- A camera head swings on a pin in a U-shaped yoke. This part is the last, hard stop of that swing, at 40° either way.
- Datum: the yoke's inner floor. The pin's axis lies 28 mm above it; the yoke's cheeks are 42 mm apart and its floor is 54 mm wide across the pin. A round 38 mm hole goes through the middle of the floor, under the stop.
- What hits it: the flat end of a 40 × 40 mm square link, 11 mm below the pin's axis.
- A soft buffer, 20 × 20 mm in plan, meets the link first, at 35°. Its underside sits 3 mm above the floor, it needs room to bulge along the pin, and one M3 screw holds it from above.
- Four M5 screws pass down into the floor, 24 mm apart along the pin and 42 mm across it.
- Load: 35 N m about the pin, from 12 kg hung 0.3 m away.
- Outdoors; 20 a year.

A stop that meets the link on an edge would dent, so I give it a roof with two 40° slopes on which the link's end lands flat. The section is constant along the pin, so it is milled standing, 41.4 mm long to fit between the cheeks.

A pocket for the buffer, 27 × 20.4 mm, is cut through the middle of the roof. It gives the buffer 3.5 mm to bulge at each end and leaves a 3 mm floor for its thread. The link then lands on two strips, about 6.5 × 8.8 mm each. At a lever of some 15 mm, 35 N m is 2.3 kN, or about 20 MPa on the strips. 7075 takes that with a wide margin and resists bruising.

The strips lie largely over the hole in the yoke's floor, so each end of the stop is also a bridge, of 27 mm span at most. Half the force, 1.15 kN, bends it by no more than 1.15 × 27 / 4 = 7.8 N m. Even if all of that fell on the thinnest section, 7.2 × 5 mm under a groove, it would make some 260 MPa, about half the yield strength of 7075-T6.

Round grooves beside the roof keep the link's corners from digging in. The base is 6 mm thick and lies under the four M5 heads, so the stop needs no screws of its own.

CAD program (CadQuery, mm):

```python
"""Neck stop."""

from math import cos, radians, tan
import cadquery as cq

NECK_Z = 392
NECK_RANGE = 35
CLEAR = {2.5: 2.9, 3: 3.4, 4: 4.5, 5: 5.5}  # ISO 273 clearance holes
DISC_Z = 345
DISC_T = 8
YOKE_AXIS = NECK_Z - DISC_Z - DISC_T
YOKE_BASE = 11
YOKE_R = 27
YOKE_IN = 21
YOKE_SCREWS = (24, 42)
LINK_END = 11
NECK_STOP_T, NECK_STOP_H, NECK_OVERRUN = 6, 13, 5  # the link's end lands flat on the buffer, and on metal 5 degrees further on
NECK_BUFFER_W = 20
NECK_BUFFER_Z = 3
LOW = (True, True, False)


def roof(angle, foot):
    """The section, over the yoke's base, on whose slopes the link's end lies flat at that angle."""
    apex, slope = YOKE_AXIS - YOKE_BASE - LINK_END / cos(radians(angle)), tan(radians(angle))
    side = [((apex - z) / slope, z) for z in (foot, NECK_STOP_H)]
    return side + [(-y, z) for y, z in side[::-1]]


plate = cq.Workplane("XY").box(2 * (YOKE_IN - 0.3), 2 * YOKE_R, NECK_STOP_T, centered=LOW)
ridge = (
    cq.Workplane("YZ")
    .polyline(roof(NECK_RANGE + NECK_OVERRUN, 0))
    .close()
    .extrude(YOKE_IN - 0.3, both=True)
)
# room for the link's corners
room = (
    cq.Workplane("YZ")
    .pushPoints([(-12, 10.5), (12, 10.5)])
    .circle(5.5)
    .extrude(YOKE_IN, both=True)
)
pocket = (
    cq.Workplane("XY", origin=(0, 0, NECK_BUFFER_Z))
    .box(NECK_BUFFER_W + 7, NECK_BUFFER_W + 0.4, NECK_STOP_H - NECK_BUFFER_Z, centered=LOW)
    .edges("|Z")
    .fillet(3.2)
)

stop = (
    plate.union(ridge)
    .cut(room)
    .cut(pocket)
    .copyWorkplane(cq.Workplane("XY", origin=(0, 0, NECK_STOP_H)))
    .rarray(*YOKE_SCREWS, 2, 2)
    .hole(CLEAR[5])
    .pushPoints([(0, 0)])
    .hole(3)
)

result = stop
```
